- Core of a kitchen mixer tap: holds the valve cartridge, carries the swivel spout and stands in a 35 mm hole. Heights are from the worktop; the spout points to -x.
- Base ring: M34 x 1 up to height 3, then a 34.9 mm bore to its top at 5, to be sealed. Sinks may be 1 mm thick.
- Spout sleeve, 46 mm outside: 38.2 mm seal lands centred at about 11 and 28.5, an inner recess from 15.8 to 23.8, bearing rings of 37.85 mm bore at each end. The stack ends at 34.5 and needs 0.4 mm of end play.
- Cartridge: 35 mm, shoulder 24 mm above its seat. 7 mm ports: inlets at (-4.4, ±7.6), mixed water at (8.75, 0). 4 mm pegs, 3 long, at (6.5, ±11.2). A nut, M38 x 1.5 and 8 mm long, holds it.
- Below: two M10 x 1 hoses with 8 x 1.5 O-rings; one M8 stud pulling 1.5 kN.
- Proof pressure 25 bar; water to 70 °C.
- 50,000 a year.

Pressure, several threads and a polished outside point to brass CW617N, hot forged with its cup, then turned, drilled and chromed. The inlets run straight down from the cartridge to the hose ports. Mixed water comes down a third bore and out at the back into an 8.5 mm wide waist, which feeds the sleeve at any angle.

The journal is 37.7 mm, 0.5 mm under the seal lands, so the bearing rings carry the sleeve and the brass stays apart. Two grooves of 34 mm diameter squeeze 2.5 mm cord by 16%. The shoulder at 34.9 gives the 0.4 mm of end play.

The foot's thread relief doubles as an O-ring groove. The foot goes 1 mm into the hole, no deeper than the thinnest sink. The stud hole sits 9.5 mm off centre, opposite the hoses. The thinnest pressure wall is 2.2 mm, beside each hose seal: 2.5 MPa x 5.4 / 2.2 = 6 MPa. The cup is 35.3 mm, with its floor at 41 and its rim at 73, level with the nut's thread.

The part in CadQuery (millimetres):

```python
"""Body."""

from math import radians, sin, tan
import cadquery as cq

EDGE = 0.3  # broken edges
THREAD_LEAD = 0.7  # chamfer at the start of a thread, in pitches
CARTRIDGE_D = 35  # diameter
CARTRIDGE_PORT = 7  # water ports
CARTRIDGE_PX = 11.2  # locating pins, each side of the middle
CARTRIDGE_PY = 6.5  # locating pins, behind the middle
CARTRIDGE_PIN = 4  # pin diameter
CARTRIDGE_LONG = 3  # pin length
PORT_R = CARTRIDGE_D / 4
RING_H = 5
FOOT_THREAD, FOOT_PITCH = 34, 1  # M34 x 1, tightened to 15 N m on the journal's shoulder
GLIDE_PROUD = 0.5
BODY_D, SLEEVE_H = 46, 28.5
SLEEVE_Z = RING_H + GLIDE_PROUD
SLEEVE_BORE = 38.2
LEAD_IN = 30  # slope of the lead-ins on sleeve and journal
BODY_TOP = 73
END_PLAY = 0.4  # of the spout between shoulder and base ring
SHOULDER_Z = SLEEVE_Z + SLEEVE_H + GLIDE_PROUD + END_PLAY
LAND_PLAY, JOURNAL_LEAD = 0.5, 0.5
JOURNAL_D = SLEEVE_BORE - LAND_PLAY
PILOT_L = 1  # the foot enters the 35 mm mounting hole no deeper than a steel sink is thick
FOOT_RELIEF_D, FOOT_RELIEF_W = 32.5, 2  # thread relief and O-ring groove in one
WAIST_Z, WAIST_D, WAIST_W = 21, 29.6, 8.5  # ring chamber, into which the side port opens
GROOVE_D = 34
GROOVE_W = 3.2
GROOVE_SPAN = 17
GROOVE_Z = [SLEEVE_Z + (SLEEVE_H + side * GROOVE_SPAN) / 2 for side in (-1, 1)]
FLOOR_Z, CUP_D = 41, CARTRIDGE_D + 0.3  # seat of the 35 mm cartridge
NUT_THREAD = 38
CUP_THREAD_L, CUP_RELIEF_D, CUP_RELIEF_W = 8.5, 38.4, 3
INLETS = [(-PORT_R / 2, side * PORT_R * sin(radians(60))) for side in (1, -1)]  # hot on the user's left, then cold
PEGS = [(CARTRIDGE_PY, side * CARTRIDGE_PX) for side in (1, -1)]
PEG_HOLE, PEG_DEPTH = CARTRIDGE_PIN + 0.2, CARTRIDGE_LONG + 0.5
HOSE_THREAD, HOSE_PITCH, HOSE_TAP, HOSE_DRILL = 10, 1, 14, 15.5  # M10 x 1 hose ports
HOSE_SEAL_BORE, HOSE_SEAL_L = 10.8, 2.5
STUD_D = 8
STUD_CORE = 6.8
STUD_X = 9.5
STUD_TAP = 12
STUD_DRILL = 14

# threaded foot
foot = (
    cq.Workplane("XY", origin=(0, 0, -PILOT_L))
    .circle(FOOT_THREAD / 2)
    .extrude(RING_H + PILOT_L)
    .edges("<Z")
    .chamfer(THREAD_LEAD * FOOT_PITCH)
)

# journal, with a lead-in for the seals
r, lead = JOURNAL_D / 2, JOURNAL_LEAD * tan(radians(LEAD_IN))
journal = (
    cq.Workplane("XZ")
    .polyline([(0, RING_H), (r - lead, RING_H), (r, RING_H + JOURNAL_LEAD), (r, SHOULDER_Z), (0, SHOULDER_Z)])
    .close()
    .revolve(360, (0, 0, 0), (0, 1, 0))
)

# housing
housing = (
    cq.Workplane("XY", origin=(0, 0, SHOULDER_Z))
    .circle(BODY_D / 2)
    .extrude(BODY_TOP - SHOULDER_Z)
    .edges("%CIRCLE")
    .chamfer(EDGE)
)
body = foot.union(journal).union(housing)

# thread relief, O-ring grooves and ring chamber
grooves = [(FOOT_RELIEF_D, RING_H - FOOT_RELIEF_W / 2, FOOT_RELIEF_W), (WAIST_D, WAIST_Z, WAIST_W)]
for d, z, w in grooves + [(GROOVE_D, z, GROOVE_W) for z in GROOVE_Z]:
    body = body.cut(
        cq.Workplane("XY", origin=(0, 0, z - w / 2)).circle(BODY_D / 2).circle(d / 2).extrude(w)
    )

# cartridge cup and its thread
body = body.copyWorkplane(cq.Workplane("XY", origin=(0, 0, BODY_TOP))).cboreHole(
    CUP_D, NUT_THREAD, CUP_THREAD_L, BODY_TOP - FLOOR_Z
)
body = body.cut(
    cq.Workplane("XY", origin=(0, 0, BODY_TOP - CUP_THREAD_L)).circle(CUP_RELIEF_D / 2).extrude(-CUP_RELIEF_W)
)

floor = cq.Workplane("XY", origin=(0, 0, FLOOR_Z))
body = body.copyWorkplane(floor).pushPoints(INLETS).hole(CARTRIDGE_PORT, FLOOR_Z + PILOT_L)
body = body.copyWorkplane(floor).pushPoints(PEGS).hole(PEG_HOLE, PEG_DEPTH)

# mixed water goes down, then out at the back
port_r = CARTRIDGE_PORT / 2
down = (
    cq.Workplane("XZ", origin=(PORT_R, 0, WAIST_Z))
    .polyline([(0, -port_r / tan(radians(70))), (port_r, 0), (port_r, FLOOR_Z - WAIST_Z), (0, FLOOR_Z - WAIST_Z)])
    .close()
    .revolve(360, (0, 0, 0), (0, 1, 0))
)
out = (
    cq.Workplane("XY", origin=(PORT_R, 0, WAIST_Z))
    .polyline([(-port_r / tan(radians(59)), 0), (0, port_r), (JOURNAL_D / 2, port_r), (JOURNAL_D / 2, 0)])  # drill point
    .close()
    .revolve(360, (0, 0, 0), (1, 0, 0))
)
body = body.cut(down).cut(out)

# hose ports, with a lead-in for the O-ring
bottom = (0, 0, -PILOT_L)
for d, depth in ((HOSE_SEAL_BORE, HOSE_SEAL_L), (HOSE_THREAD, HOSE_TAP), (HOSE_THREAD - HOSE_PITCH, HOSE_DRILL)):
    body = body.cut(cq.Workplane("XY", origin=bottom).pushPoints(INLETS).circle(d / 2).extrude(depth))
body = body.faces("<Z").edges(cq.selectors.RadiusNthSelector(0)).chamfer(EDGE)

for d, depth in ((STUD_D, STUD_TAP), (STUD_CORE, STUD_DRILL)):
    body = body.cut(cq.Workplane("XY", origin=bottom).center(STUD_X, 0).circle(d / 2).extrude(depth))

result = body
```
